The landing frame of our drone hangs from four places under the centre deck. Design the plate at the top of each leg, 160 a year.

Measure r from the aircraft's centre along the arm's line, and sideways from that line. The deck's underside is 719 above the floor, the leg's top 711. The deck ends at r = 284. Above it are M6 threads at r = 242 and 270, 26 to either side, reached through 6.6 holes. The leg is a 30 mm square tube, set cornerwise to the arm. It is welded underneath at r = 308, 14 off the line, to one side on some corners and to the other on the rest.

The plate passes through a shell opening from r = 224 to 342, 88 wide.

All four plates belong to one welded frame. Each leg pushes up with 1.1 kN in a hard landing and pulls down with 0.55 kN in flight.

The gap between leg and deck sets the thickness: 8 mm. The rest is a flat outline, so I cut it by laser from 6061-T6.

It runs from r = 228 to 338 and is 80 wide with 12 mm corners, 4 mm inside the shell's opening all round. The width leaves room for a weld round the leg on either side of the line, so one plate fits every corner.

The leg stands 24 mm beyond the deck's edge. On landing the plate bends there with 1.1 kN × 24 mm = 26 N·m. Over 80 × 8 that is 31 MPa, low for metal near a weld; what the leg's own bending adds must be tested. In flight the pull acts 38 mm from the outer bolts: 21 N·m on a section less its two holes, about 30 MPa.

The four holes are 7.5 for M6. A welded frame never comes out exact, and all sixteen bolts must find their threads.

CAD program (CadQuery, mm):

```python
"""Leg plate."""

import cadquery as cq

CLAMP_AT = (112, 242, 270)
CLAMP_FEET = 52
LEG_PLATE_FROM, LEG_PLATE_TO, LEG_PLATE_W, LEG_PLATE_T = 228, 338, 80, 8

result = (
    cq.Workplane("XY")
    .center((LEG_PLATE_FROM + LEG_PLATE_TO) / 2, 0)
    .rect(LEG_PLATE_TO - LEG_PLATE_FROM, LEG_PLATE_W)
    .extrude(LEG_PLATE_T)
    .edges("|Z")
    .fillet(12)
    .cut(
        cq.Workplane("XY")
        .pushPoints([(r, side * CLAMP_FEET / 2) for r in CLAMP_AT[1:] for side in (1, -1)])
        .circle(3.75)
        .extrude(LEG_PLATE_T)
    )
)
```
